A fork side shifter slides across a steel frame, and the load presses its lower bar against two replaceable strips. This brief is for the strip. 600 a year.

- It lies on a flat frame face. The bar runs 6 mm in front of that face.
- Free length on the frame: 150 to 350 mm from the centreline, the strip's middle at 262 mm. The face reaches 28 mm below the strip's middle line.
- Two M5 countersunk screws into the frame, 60 mm to each side of the strip's middle.
- Grease arrives through the frame at the strip's middle, from an M6 nipple.
- Load up to 22.5 kN on one strip, with the load shifted 80 mm to its side. Sliding speed 80 mm/s, stroke 80 mm each way.
- It must still work after 1 mm of wear.

Slow sliding under high load with occasional grease suits phosphor bronze on steel. A plain strip is enough: 170 mm long, 32 mm wide and 6 mm thick, which fills the gap exactly. It fits between the ends of the frame face with 3 mm left outside.

The grease needs somewhere to spread. A slot 70 x 6 mm goes right through at the middle, over the nipple's hole, and holds a store that the bar wipes along as it moves. After the slot and screw holes, about 4,750 mm² still bears, so 22.5 kN gives 4.7 MPa.

The countersinks are deeper than standard by the wear allowance. The screw heads lie 1 mm below the running face, and the bar doesn't touch steel heads until that millimetre has gone.

The strip is laser-cut from sheet, then drilled and countersunk.

The model, in OpenSCAD:

```openscad
/* Lower wear strip. */

$fn = 96;

CLEAR = 5.5;       // M5
SUNK_HEAD = 11.2;  // M5

STRIP_T = 6;
STRIP_W = 32;
STRIP_WEAR = 1;
LOW_STRIP_L = 170;
LOW_STRIP_SCREW_Y = [-60, 60];

eps = 0.01;

// Through hole for an ISO 10642 screw, sunk into the face at height z.
module countersink(d, head, z, deeper = 0) {
    r = d / 2;
    sunk_r = head / 2 + deeper;
    depth = sunk_r - r;  // 90 degree countersink

    translate([0, 0, -eps])
        cylinder(r = r, h = z + 2 * eps);
    translate([0, 0, z - depth])
        cylinder(r1 = r, r2 = sunk_r + eps, h = depth + eps);
}

module slot(length, width) {
    hull()
        for (x = [-1, 1] * (length - width) / 2)
            translate([x, 0])
                circle(d = width);
}

length = LOW_STRIP_L;
width = STRIP_W;
ys = LOW_STRIP_SCREW_Y;
greased = true;

difference() {
    linear_extrude(STRIP_T)
        offset(r = 2) offset(delta = -2)
            square([length, width], center = true);

    for (y = ys)
        translate([y, 0, 0])
            countersink(CLEAR, SUNK_HEAD, STRIP_T, STRIP_WEAR);

    if (greased)
        translate([0, 0, -eps])
            linear_extrude(STRIP_T + 2 * eps)
                slot(70, 6);
}
```
